- Joins a valve's drive links to the carriage that presses its gate shut, and sets how far the gate is pressed.
- Datum: the links' pin axis. The carriage's rear bridge lies from 7.1 to 17.1 mm ahead of it, with an M5 thread through. A 2.7 mm lock nut goes on its far side.
- The pin turns in a bronze bush, 7 mm outside and 5 mm long. The links pass either side, 5.5 mm apart.
- Adjustment: 0.8 mm each way, in steps of about 0.4 mm. Near shut, the gate lifts 0.29 mm for each millimetre of carriage travel.
- Load when shut: 450 N along the thread and, because the links stand at 19.3°, about 157 N across it at the pin.
- Vacuum, no grease, 150 °C bakes.
- 400 a year are needed.

This small part is both a joint and an adjusting screw. It is turned and threaded from bar; then two flats are milled and the bush seat is reamed.

The flats leave a head 5 mm thick, which fits between the links with 0.25 mm each side. As both flats are alike, the eye can be set at every half turn. On M5 x 0.8 that is 0.4 mm, or about 0.1 mm at the gate. The head is 11 mm wide, with 2 mm beside the 7 mm bush seat.

The thread reaches 21.5 mm from the pin: through the bridge and the lock nut, with 1.7 mm over for adjustment. The head starts 2.1 mm behind the bridge, so it can also be screwed inward.

The weakest place is the thread's 4 mm root at the bridge, up to 7.9 mm from the pin: 157 x 7.9/6.3 = 197 MPa in bending, and 450/12.6 = 36 MPa from the thrust. Annealed 304 yields at about 205 MPa, so I use 17-4PH.

CAD program (build123d, mm):

```python
"""Carriage eye. Sets the squeeze: a half turn lifts the shut gate 0.1, and there are two either way (the short toggle links that lift the gate, not the drive links on this eye's pin, then stand at 11 to 21 degrees).

It is locked where a feeler through the port finds the gate 0 to 0.1 off its seat: 25 to 22% of squeeze."""

from build123d import *

LEVER_T = 5
EYE_R = 5.5
EYE_BUSH_D = 7
EYE_THREAD = 5
EYE_L = 21.5
EYE = [-EYE_L, (EYE_THREAD, -6.5), (3.9, -5), (2 * EYE_R, EYE_R)]


def outline(steps, edge=0):
    """The corners of a stepped round, its two ends chamfered by edge."""
    heights = [steps[0]] + [z for _, z in steps[1:]]
    points = [p for (d, z), below in zip(steps[1:], heights) for p in ((d, below), (d, z))]
    if edge:
        (d0, z0), (d1, z1) = points[0], points[-1]
        points = [(d0 - 2 * edge, z0), (d0, z0 + edge), *points[1:-1], (d1, z1 - edge), (d1 - 2 * edge, z1)]
    return points


def revolved(points):
    with BuildPart() as p:
        with BuildSketch(Plane.XZ):
            Polygon(*[(d / 2, z) for d, z in points], align=None)
        revolve(axis=Axis.Z)
    return p.part


def stepped(steps, edge=0):
    return revolved([(0, steps[0]), *outline(steps, edge), (0, steps[-1][1])])


with BuildPart() as p:
    add(stepped(EYE, 0.5))
    with GridLocations(0, LEVER_T + EYE_R, 1, 2):
        Box(2 * EYE_R, EYE_R, 2 * EYE_R, mode=Mode.SUBTRACT)
    with Locations(Plane.XZ):
        Hole(EYE_BUSH_D / 2)

result = p.part
```
